Each leg of a robot stand ends in a foot that is levelled on a workshop floor and then anchored; four per stand make 8,000 a year. The leg is a tube 80 mm square, welded on top and centred on the datum. A rail 96 mm above the foot covers everything except the space more than 40 mm outward along x, so tools can come from above only there. The foot takes one M16 floor anchor and one M12 jack bolt. It may extend 120 mm outward and 60 mm to either side. In a crash the anchor can be pulled with 10 kN.

Both bolts have to sit beyond the rail's end, so the foot is lopsided: 45 mm inward of the leg's centre, 90 mm outward and 100 mm wide. The 18 mm anchor hole is 70 mm out and 26 mm to one side. The M12 jack thread is also 70 mm out, 20 mm to the other side, which leaves room for a spanner on each.

The anchor pulls 30 mm from the leg's face. That bends the plate with 10 kN × 30 mm = 300 N m. The anchor sits only 24 mm from the plate's side edge, so the full 100 mm doesn't share the load: spreading at 45°, it reaches 24 + 30 = 54 mm of width at the leg's face. At 12 mm thick the stress there is 300,000 / 1,296 = 231 MPa, only just under the 235 MPa yield of S235. The plate holds the 10 kN, but with no margin before its surface yields; it would fold at about 15 kN.

Laser cutting gives the outline and the anchor hole. The jack hole is drilled and tapped in a jig, through the full 12 mm. Paint follows after welding.

The part in CadQuery (millimetres):

```python
"""Stand foot."""

import cadquery as cq

FOOT_T, FOOT = 12, [(-45, -50), (90, -50), (90, 50), (-45, 50)]
ANCHOR_AT, JACK_AT = (70, -26), (70, 20)

foot = (
    cq.Workplane("XY")
    .polyline(FOOT)
    .close()
    .extrude(FOOT_T)
    .edges("|Z")
    .fillet(3)
)
top = foot.faces(">Z").workplane(origin=(0, 0, FOOT_T))
foot = top.pushPoints([ANCHOR_AT]).hole(18)
foot = (
    foot.faces(">Z")
    .workplane(origin=(0, 0, FOOT_T))
    .pushPoints([JACK_AT])
    .hole(12)
)

result = foot
```
